The moving bridge of a 1000 A pole is a pair of identical flat conductors, one on each side of two fixed posts. Positions are from the pivot: out towards the contact, and up.

- Pivot on a plain 6 mm shank, in a hinge post 54 mm wide.
- Contact post from 73 to 127 mm out, its flat faces ending level with the pivot.
- Two drive pins of 6.85 mm at 45 and 61 mm out, 11 mm up, ending flush with the outer faces. One end of each has flats above and below, 4.5 mm apart and 1.2 mm long. The conductor must slide freely along them. Up to 1.4 kN each.
- Two spring clips of 4 mm wire, their ends chamfered 1 mm, press on the outer face with 130 N each, at 88 and 104 mm out, 2.4 mm down. They must not slip off.
- 500 A each, at most 3.5 A/mm².
- Nothing may reach lower than 40 mm below the pivot.
- 18,000 a year; the same piece must serve either side.

At 500 A, 45 x 4 mm is enough: a pin hole leaves 38 x 4 = 152 mm², or 3.3 A/mm². The blade is 125 mm long. It ends 109 mm out, which covers 36 mm of the contact post, and its tail passes the pivot by 16 mm.

It is pierced and cropped from hard copper bar with 0.4 mm rounded long edges, tumbled and left bare.

The pivot hole is 6.2 mm. The pin holes are 7 mm, so the blade floats on its pins and the clips can press it flat. At a pin's flatted end only 2.8 mm of the blade's thickness bears, so 1.4 kN over 6.85 x 2.8 mm gives 73 MPa of bearing pressure.

Each clip end sits in a 4 mm dimple, spotted 1.2 mm deep with a 118° drill point. The dimples are on both faces, so one piece fits either side.

The model, in CadQuery:

```python
"""Blade. The pivot is at the origin, the contact lies toward -x, and +y is up."""

from math import radians, tan
import cadquery as cq

SIDES = (-1, 1)
PIVOT_HOLE = 6.2
BLADE_L, BLADE_W, BLADE_T, BLADE_TAIL, BLADE_EDGE = 125, 45, 4, 16, 0.4
PINS = [(-61, 11), (-45, 11)]
PIN_HOLE = 7
CLIP_XS = (-104, -88)
DIMPLE_Y, DIMPLE_D, DRILL_POINT = -2.4, 4, 118  # seats of the clips' ends; on both faces, so that one blade serves either side
DIMPLE_DEPTH = DIMPLE_D / 2 / tan(radians(DRILL_POINT / 2))

blade = (
    cq.Workplane("XY")
    .box(BLADE_L, BLADE_W, BLADE_T)
    .translate((BLADE_TAIL - BLADE_L / 2, 0, 0))
    .edges("|X")
    .fillet(BLADE_EDGE)
    .faces(">Z")
    .workplane(origin=(0, 0, 0))
    .pushPoints([(0, 0)])
    .hole(PIVOT_HOLE)
    .pushPoints(PINS)
    .hole(PIN_HOLE)
)
for x in CLIP_XS:
    for s in SIDES:
        blade = blade.cut(
            cq.Workplane(
                obj=cq.Solid.makeCone(
                    DIMPLE_D / 2,
                    0,
                    DIMPLE_DEPTH,
                    pnt=cq.Vector(x, DIMPLE_Y, s * BLADE_T / 2),
                    dir=cq.Vector(0, 0, -s),
                )
            )
        )

result = blade
```
